An open drive belt ends at a carriage, and each end is pressed up into a block that has a smooth bed for its back. Needed is the counterpart on the toothed side.
- Belt: AT5, 25 mm wide, teeth 1.2 mm high at 5 mm pitch, facing down. It pulls with up to 1,400 N.
- The block above is 66 mm wide and 40 mm long. Four M4 screws come down through it at ±16.5 mm across and ±10 mm lengthwise from its middle, and must find their threads in this part. They reach 4.9 mm below the block.
- A beam passes 5.8 mm below the belt's tooth land and must never be touched.
- Dry indoor use, 400 pieces a year.

Only 5.8 mm lie between belt and beam, and in that height the part must hold both teeth and threads. I make it 5 mm thick, which leaves 0.8 mm to the beam. The tooth gaps cut into the upper 1.25 mm of the threads, which leaves an M4 screw 3.65 mm of its 4.9 mm in full thread, so the material is steel, S235 bright flat bar, and not aluminium.

It is 40 mm long, the full length of the block, for eight gaps at 5 mm pitch. They are 1.25 mm deep for teeth of 1.2 mm, so the belt's land meets the clamp before the tips touch bottom. The gaps run straight across the whole 42 mm width and can be milled in plain passes.

The four threads go right through at ±16.5 mm, outside the belt's edge at 12.5 mm, so no screw cuts a cord. Tumbling takes off the burrs that would cut the belt, and the steel is blackened.

CAD program (CadQuery, mm):

```python
"""Belt clamp. The belt's tooth land lies on z = 0; y counts from one end, so that the block's middle is at y = 20."""

import math
import cadquery as cq

BOTH = (-1, 1)


def square(half_a, half_b):
    return [(i * half_a, j * half_b) for i in BOTH for j in BOTH]


BELT_FLOOR = 2.6  # AT5
TOOTH_PITCH = 5
GROOVE_H = 1.25
GROOVE_FLANK = 30
ANCHOR_L = 40
CLAMP_W = 42
CLAMP_T = 5
CLAMP_SCREWS = square(16.5, 10)
SCREW_D = 4


def mirrored(half):
    """A whole outline from its right half, given from the bottom up."""
    return half + [(-x, y) for x, y in reversed(half)]


def groove_outline(floor):
    """The gap for one belt tooth, with its mouth on y = 0."""
    return mirrored([(floor / 2, -GROOVE_H), (floor / 2 + GROOVE_H * math.tan(math.radians(GROOVE_FLANK)), 0)])


def tooth_places(length):
    return [(k + 0.5) * TOOTH_PITCH for k in range(int(length / TOOTH_PITCH))]


def toothed_outline(floor, length, thickness):
    """The side view of the block, with its grooves along the top."""
    right_floor, right_mouth, left_mouth, left_floor = groove_outline(floor)
    points = [(0, -thickness), (0, 0)]
    for u in tooth_places(length):
        points += [(u + x, y) for x, y in (left_mouth, left_floor, right_floor, right_mouth)]
    return points + [(length, 0), (length, -thickness)]


clamp = (
    cq.Workplane("YZ")
    .polyline(toothed_outline(BELT_FLOOR, ANCHOR_L, CLAMP_T))
    .close()
    .extrude(CLAMP_W / 2, both=True)
)

screws = (
    cq.Workplane("XY", origin=(0, ANCHOR_L / 2, 0))
    .pushPoints(CLAMP_SCREWS)
    .circle(SCREW_D / 2)
    .extrude(-CLAMP_T)
)

result = clamp.cut(screws)
```
